- The side arms of a spray drone are each held at the root by a single two-part clamp between the body's plates. This is its lower part.
- Positions along the arm are from the body's centre, heights from the arm's axis. Tube: 40 mm outside, with a liner in its root.
- Room along the arm: from 58 mm (a circuit board) to 109 mm (a rubber grommet).
- The floor plate's top is at −25 mm. M4 screws join plate, this part and the upper part at 67 and 102 mm, 24.5 mm either side of the arm.
- One M4 peg screw comes up through the plate at 84.5 mm and enters the tube's wall.
- Load: 159 N of lift at 810 mm.
- Mass counts in flight. Spray may reach it during service.
- Needed: 600 a year.

The two screw rows are only 35 mm apart, so the lift makes a large couple: 159 × 0.708 / 0.035 = 3.2 kN at the inner row and 3.4 kN at the outer. That is 1.7 kN for each outer M4 screw, about 190 MPa, which stainless screws bear.

The block is 45 mm long, from 62 to 107 mm, and so uses nearly all the room. It is milled from 6061-T6. At each end a full section, 58 mm wide and 10 mm long, holds the screws in threads that run right through. Between the ends only the peg screw needs metal, so the block is waisted to 46 mm, leaving 3 mm beside the tube. Nearer the plate, from 17 mm below the axis, it narrows again to a 30 mm ridge. The ridge still stands on the plate and holds the peg's thread. The inner corners of the waist have a 6 mm radius for the cutter.

The part in CadQuery (millimetres):

```python
"""Long saddle, drawn upside down: Z runs from the arm's axis down to the floor plate.
X runs along the arm from the block's middle, which is 84.5 mm from the body's centre."""

import cadquery as cq

TUBE_D = 40
M4 = 4
CLAMP_W, CLAMP_T, CLAMP_H, CLAMP_GAP, CLAMP_SCREW_Y = 58, 10, 25, 0.6, 24.5
SIDE_CLAMP_L, WAIST_W, RIDGE_W, WAIST_H, WAIST_CORNER = 45, 46, 30, 17, 6  # a side arm lies in one long clamp

length = SIDE_CLAMP_L

half = (
    cq.Workplane("XY", origin=(0, 0, CLAMP_GAP / 2))
    .box(length, CLAMP_W, CLAMP_H - CLAMP_GAP / 2, centered=(True, True, False))
    .cut(cq.Workplane("YZ").circle(TUBE_D / 2).extrude(length, both=True))
)

for width, height in ((WAIST_W, 0), (RIDGE_W, WAIST_H)):  # a long clamp is waisted between its ends
    waist = (
        cq.Workplane("XY", origin=(0, 0, height))
        .rarray(1, width + CLAMP_W, 1, 2)
        .rect(length - 2 * CLAMP_T, CLAMP_W)
        .extrude(CLAMP_H)
        .edges("|Z")
        .fillet(WAIST_CORNER)
    )
    half = half.cut(waist)

screws = (
    cq.Workplane("XY")
    .rarray(length - CLAMP_T, 2 * CLAMP_SCREW_Y, 2, 2)
    .circle(M4 / 2)
    .extrude(CLAMP_H)
)
middle_screw = cq.Workplane("XY").circle(M4 / 2).extrude(CLAMP_H)

result = half.cut(screws).cut(middle_screw)
```
